Each end of the lid's two gas struts turns on a small pivot, which is your part. The strut's eye must swing freely while the pivot itself is clamped tight by an M6 screw.

The datum is the flat face of the anchor block. The block is 14 mm wide at its narrowest and reaches up to 19 mm from the pivot's axis along the strut. The eye is 8 mm thick, with a bore of 10.1 mm. The strut's tube is 15 mm across, centred on the eye, and at the upper end begins 16 mm from the axis, so it passes in front of the block and must not rub on it. A washer of 12 mm outside diameter lies under the screw's head and keeps the eye on.

The eye swings with the lid, up to 60 times an hour. Its load is 100 N, and up to 195 N when the lid is pulled against its open stop. No grease is allowed, because wafers lie open below. With four pivots in each of 60 machines, we need 240 a year.

A sleeve takes the screw's clamping force, so the eye stays free. It is turned from 303 stainless, which machines easily and needs no plating that could wear off without grease.

The eye runs on a 10 mm diameter, with 0.1 of play. That part is 8.4 mm long, so the 8 mm eye keeps 0.4 between collar and washer. The pressure is only 195 / (10 × 8) ≈ 2.4 MPa.

The collar is 6 mm long and holds the strut off the block. The eye's centre lies 6 + 4.2 = 10.2 mm from the face, and the tube passes with 10.2 − 7.5 = 2.7 mm to spare. Without the collar it would run 3.3 mm into the block.

The collar is 13 mm across, which fits the 14 mm face and gives the screw a wide base. The strut tips the sleeve with 195 × 0.0102 ≈ 2 N m, and over 6.5 mm the screw holds that with about 310 N. Its bore is 6.2 mm.

The model, in OpenSCAD:

```openscad
// Strut sleeve.

$fn = 96;

sleeve_collar = 13;
sleeve_collar_l = 6;
sleeve_d = 10;
sleeve_l = 14.4;
sleeve_bore = 6.2;
eps = 0.01;

difference() {
    union() {
        cylinder(d = sleeve_collar, h = sleeve_collar_l);
        cylinder(d = sleeve_d, h = sleeve_l);
    }
    translate([0, 0, -eps])
        cylinder(d = sleeve_bore, h = sleeve_l + 2 * eps);
}
```
